When a load port opens a wafer pod, two suction cups draw the pod's door flat against this part with 2 x 726 mm² x 0.08 MPa = 116 N. It lies on the flat front of a 367 x 309 mm door body with 20 mm corners, inside a foam seal strip that starts 2 mm from the body's edge, is 2.5 mm wide and 4 mm thick, and may be squeezed by a quarter at most. From the middle of the face, x across and z up, the 32 mm cups sit at (70, 105) and (-70, -105) and their lips spread when they grip, and keys 13 mm across turn at (±129, 0); nothing of the part or its fastening may stand out in front, the surface is wiped with alcohol and must shed no particles, and 400 are wanted a year.

The face is a flat stop for the pod's door, backed by the door body, so sheet is enough. I laser cut it from 5052-H32 aluminium and anodise it, which gives a surface that can be wiped and has no paint to shed. The thickness follows from the seal: 3 mm of plate beside 4 mm of foam lets the pod's door squeeze the foam by 1 mm, a quarter, and then stops it. The outline is 356 x 298 mm with 14.5 mm corners, which leaves 1 mm to the seal for the foam to spread. Holes of 36 mm give the cups' lips 2 mm all round, and 14 mm holes clear the turning keys by 0.5 mm. Six M3 countersunk screws hold the plate, four near the corners and two on the middle line. Their heads sink 1.9 mm into the 3 mm sheet, so none touches the pod's door.

The model, in CadQuery:

```python
"""Door face."""

import cadquery as cq


def grid(us, vs):
    return [(u, v) for u in us for v in vs]


def pair(half, middle=0):
    return (middle - half, middle + half)


CLEAR = {2: 2.4, 3: 3.4, 4: 4.5, 5: 5.5, 6: 6.6, 8: 9}
SUNK_HEAD = 2.24  # times the thread
KEYS = grid(pair(129), [0])  # SEMI E62
KEY_HEAD_L = 13
DOOR_PINS = [(70, 105), (-70, -105)]  # SEMI E62
DOOR_W = 367
DOOR_H = 309
DOOR_R = 20
DOOR_FACE_T = 3
SEAL_W = 2.5
SEAL_INSET = 2
FACE_SCREWS = grid(pair(160), pair(120)) + grid([0], (130, 60))
SUCKER_D = 32
KEY_HOLE = KEY_HEAD_L + 1  # passes the head: key, bearings and lever are pinned on the bench, and go in as one

inset = SEAL_INSET + SEAL_W + 1

result = (
    cq.Workplane("XZ")
    .rect(DOOR_W - 2 * inset, DOOR_H - 2 * inset)
    .extrude(-DOOR_FACE_T)
    .edges("|Y")
    .fillet(DOOR_R - inset)
    .pushPoints(DOOR_PINS)
    .hole(SUCKER_D + 4)
    .pushPoints(KEYS)
    .hole(KEY_HOLE)
    .pushPoints(FACE_SCREWS)
    .cskHole(CLEAR[3], SUNK_HEAD * 3, 90)
)
```
